A stereo depth camera with an infrared projector looks out through a hole in a delivery robot's white front cover. The hole has to be closed against dust and fingers, and guests shouldn't see the lenses. It is 84 mm wide and reaches from 17 mm below to 16 mm above the middle of a flat, sloping face. That face is at least 230 mm wide at 22 mm below the middle and at least 170 at 22 mm above. Cleaners wipe it daily. Plan for 2,000 a year.

The window must look black yet pass infrared, which infrared-clear black acrylic does. Since the face is flat, a flat pane is enough. A laser cuts it from 2 mm sheet without a tool and leaves a smooth edge.

The pane is 44 mm high. It overlaps the hole by about 5 mm below and 6 above, which is the narrowest part of the bonded border. At the sides there is far more, because the pane is 208 mm wide at its foot and 156 at its head. It narrows upward as the face does, so it reads as a deliberate band and not as a patch over a hole.

Bonding avoids screw holes, where acrylic can crack and dirt collects. The corners are rounded, 5 mm at the foot and 14 at the head, so that a cloth doesn't catch on them.

The model, in FreeCAD:

```python
"""Visor."""

import FreeCAD as App
import Part
from FreeCAD import Vector

visor_t = 2
visor_size = (208, 156, 44)


def upright_edges(shape, y):
    """The edges through the thickness of the visor at a given y."""
    return [
        e for e in shape.Edges
        if abs(e.CenterOfMass.z - visor_t / 2) < 1e-3 and abs(e.CenterOfMass.y - y) < 1e-3
    ]


foot, head, high = visor_size
profile = Part.makePolygon([
    Vector(-foot / 2, -high / 2, 0),
    Vector(foot / 2, -high / 2, 0),
    Vector(head / 2, high / 2, 0),
    Vector(-head / 2, high / 2, 0),
    Vector(-foot / 2, -high / 2, 0),
])
visor = Part.Face(profile).extrude(Vector(0, 0, visor_t))
visor = visor.makeFillet(5, upright_edges(visor, -high / 2))
visor = visor.makeFillet(14, upright_edges(visor, high / 2))

result = visor
Part.show(result)
```
